The elbow's cladding curves in toward the forearm, and its lower left corner needs a touch-sensing air cushion, 60 a year. It must lift off by hand.

Work in a plane parallel to the flat steel tab behind it and 12 mm outside it, with x forward and height above the elbow axis. The tab spans x −70 to 162 and ends at height 146; below that there's nothing to fix to. It has 6.6 mm locating holes at (−34.5, 155) and (135.5, 170).

The cushion above starts at height 193. Its outer face is an upright cylinder of 500 mm radius about x = 0, its axis 434.5 mm behind the plane, and it is 30 mm thick. Carry that curve on. Behind x = −114 lies another cushion, whose edge slants to x = −82 at height 42. Under the front end lies a third, whose upper edge rises from about height 115 at x = 171 to 156 at x = 200. A 50 × 32 mm sensor plug goes in the back.

The hull keeps the 500 mm curve and 30 mm thickness of the cushion above, with a 9 mm seam at height 184. Its rear end drops to a rounded point at height 56, alongside the slanting neighbour. Farther forward it ends at 128.

There is one such shape per arm, so it is laser-sintered in PA12 as a closed hull and sprayed airtight. The skin is 1.2 mm, thin enough to give under a hand.

The tab is flat and the hull's back is curved, so the four feet differ in length. Three stand on the tab's lowest strip and are about 45, 32 and 24 mm long. Alone they wouldn't be enough: at about 35 N each, their magnets hold 35 × (8 + 8 + 25) = 1435 N mm about the feet's lower edge at height 146, so a push of 20 N on the tail at height 75 would tip the pad off. So a fourth foot, about 44 mm long, stands behind the tail at (−56, 82). A push on the tail's tip now tips the pad most easily about the line under this foot and the one at (120, 154), 17 mm from the tip. There the magnets hold 35 × (8 + 8 + 14 + 71) = 3535 N mm, which takes about 200 N. The pad still lifts off by hand: about the feet's upper edge the magnets hold 35 × (8 + 8 + 23 + 79) = 4130 N mm, so a pull of about 40 N on the tail, 100 mm away, frees it.

The fourth foot needs steel under it. The tab's designer is asked for a tongue of the same sheet, from x −70 to −40 and down to height 70; without it this foot holds nothing. Each foot ends in a pocket for a 12 mm magnet. Pegs beside the first and the last of the upper three feet locate the pad.

The sensor needs a flat seat, so a flat frame, 2.4 to 3.2 mm thick, is built into the curved back round its window. The powder leaves through the same window.

CAD program (CadQuery, mm):

```python
"""Left chin pad, mirrored from the right one.

XY is the brief's plane, with x forward and Z outward; height above the elbow axis runs toward -Y.
"""

import math

import cadquery as cq

LEAD_IN = 0.5
EDGE_R = 13
CURVED_HULL = 1.2
GAP = 12
FOOT_R, MAGNET = (8, 11), (12, 6)
PEG_D = 6
PEG_OUT = 2.5
PEG_BESIDE = 10.5
WINDOW = (50, 32)
ELBOW_T = 30
CURVE_R, CURVE_CHORD = 500, 434.5
CHIN_OUTLINE = [(-88, 184, 18), (-88, 98, 20), (-58, 44, 14), (4, 128, 60), (160, 128, 50), (192, 184, 14)]
PLINTH = 6
SEAT_TURN, SEAT_HEIGHT = 6, 156
FEET = [(-45, 154, 52), (-56, 82, 51), (120, 154, 38), (146, 171, 34)]  # the second foot holds the tail, on the tab's tongue


def outline(plane, corners, inset=0):
    """A polygon with rounded corners (x, y, radius), drawn in by inset."""
    points = [cq.Vector(x, y, 0) for x, y, _ in corners]
    ends = []
    for k, (point, corner) in enumerate(zip(points, corners)):
        before = (point - points[k - 1]).normalized()
        after = (points[(k + 1) % len(points)] - point).normalized()
        turn = math.atan2(before.cross(after).z, before.dot(after))
        shift = inset / (1 + before.dot(after))
        point = point + cq.Vector(-before.y - after.y, before.x + after.x, 0) * shift
        reach = (corner[2] - math.copysign(1, turn) * inset) * math.tan(abs(turn) / 2)
        start, end = point - before * reach, point + after * reach
        ends.append(((start.x, start.y), (end.x, end.y)))
    wire = plane.moveTo(*ends[-1][1])
    for start, end in ends:
        wire = wire.lineTo(*start).tangentArcPoint(end, relative=False)
    return wire.close()


def spun(x, y, corners):
    """Revolves a section (radius, height) about a foot's or a peg's axis."""
    return (
        cq.Workplane("XZ", origin=(x, y, -GAP))
        .polyline(corners)
        .close()
        .revolve(360, (0, 0, 0), (0, 1, 0))
    )


def curve(radius):
    """A cylinder about the axis of the elbow cladding's curve."""
    return cq.Workplane("XZ", origin=(0, 0, -CURVE_CHORD)).circle(radius).extrude(300, both=True)


def arched(corners, inset):
    """A cushion on the curve of the elbow cladding."""
    return (
        outline(cq.Workplane("XY", origin=(0, 0, -30)), corners, inset)
        .extrude(120)
        .intersect(curve(CURVE_R - inset))
        .faces(">Z")
        .edges()
        .fillet(EDGE_R - 1 - inset)
        .cut(curve(CURVE_R - ELBOW_T + inset))
    )


def on_seat(length, width, r, z0, height):
    """A rounded block on the window's seat."""
    turn = math.radians(SEAT_TURN)
    out = CURVE_R - ELBOW_T - 2 + z0
    plane = cq.Plane(
        origin=(out * math.sin(turn), SEAT_HEIGHT, out * math.cos(turn) - CURVE_CHORD),
        xDir=(math.cos(turn), 0, -math.sin(turn)),
        normal=(math.sin(turn), 0, math.cos(turn)),
    )
    sketch = cq.Sketch().rect(length, width).vertices().fillet(r)
    return cq.Workplane(plane).placeSketch(sketch).extrude(height)


# An airtight hull on magnet feet
piece = arched(CHIN_OUTLINE, 0)
for x, y, high in FEET:
    piece = piece.union(spun(x, y, [(0, 0), (FOOT_R[0], 0), (FOOT_R[1], high), (0, high)]))

# A peg grows out of a foot's flank, on the side of another foot
for foot, toward in ((0, -1), (-1, 0)):
    x, y, high = FEET[foot]
    dx, dy = FEET[toward][0] - x, FEET[toward][1] - y
    beside = PEG_BESIDE / math.hypot(dx, dy)
    r = PEG_D / 2
    section = [
        (0, -PEG_OUT),
        (r - LEAD_IN, -PEG_OUT),
        (r, LEAD_IN - PEG_OUT),
        (r + 0.4, high - 0.2),
        (0, high - 0.2),
    ]
    piece = piece.union(spun(x + dx * beside, y + dy * beside, section))

# A plinth makes a flat seat on the curved back
piece = piece.union(on_seat(WINDOW[0] + 6, WINDOW[1] + 6, 7, 0, PLINTH))
piece = piece.cut(arched(CHIN_OUTLINE, CURVED_HULL))

# The window that the electronics plug, and the magnets' pockets
piece = piece.cut(on_seat(*WINDOW, 4, -1, PLINTH + 1))
pockets = (
    cq.Workplane("XY", origin=(0, 0, -GAP))
    .pushPoints([(x, y) for x, y, _ in FEET])
    .circle((MAGNET[0] + 0.2) / 2)
    .extrude(MAGNET[1])
)
piece = piece.cut(pockets)

result = piece.mirror("XZ")
```
